When power fails, a pin catches a star-shaped wheel on a robot joint's motor shaft. The wheel must then slip, so that the gear behind survives the stop. Two of these discs, one on each side of the wheel, turn with the shaft and make the friction.

- Shaft: Ø25, with two flats 23.6 mm apart.
- Wheel: steel of 50 HRC, 1.5 mm thick, with a hub of Ø34 and a bore of 25.3.
- A spring presses the pack together with 190 N.
- The two discs together must slip between 1.1 and 2.8 N m.
- The pack sits between clips 6 mm apart. Wheel and spring take 3 mm, and a picked shim about 1 mm.
- It runs dry, in a closed housing, and must not seize or rust.
- Number: 6,000 a year.

A dry disc against hard steel should be softer than the wheel, must not rust, and must not weld to it. Phosphor bronze does this, with a friction of 0.25 to 0.45.

The wheel touches the disc from its 25.3 mm bore to its 34 mm hub, at a mean radius of 14.9 mm. With 190 N on two faces, the pack slips at 2 × 0.25 × 190 × 0.0149 = 1.4 N m at the least, and at 2.5 N m at the most. Both lie inside the band. An outside diameter of 35 mm covers the whole hub.

Two flats in the bore, 23.8 mm apart, drive the disc with 0.2 mm of play. It can therefore slide along the shaft and follow the spring.

At 1 mm thick, the two discs leave the shim its 1 mm. The disc is laser-cut from hard-rolled strip, which already has the thickness and the surface.

The model, in CadQuery:

```python
"""Large friction disc."""

import cadquery as cq

bearing_bore = 25
shim_d = 35
DISC_T = 1
FLAT_DEPTH = 0.7
DISC_PLAY = 0.2

flat_y = bearing_bore / 2 - FLAT_DEPTH

disc_bore = (
    cq.Workplane("XY")
    .circle((bearing_bore + DISC_PLAY) / 2)
    .extrude(DISC_T)
    .intersect(
        cq.Workplane("XY")
        .rect(shim_d, 2 * flat_y + DISC_PLAY)
        .extrude(DISC_T)
    )
)

result = cq.Workplane("XY").circle(shim_d / 2).extrude(DISC_T).cut(disc_bore)
```
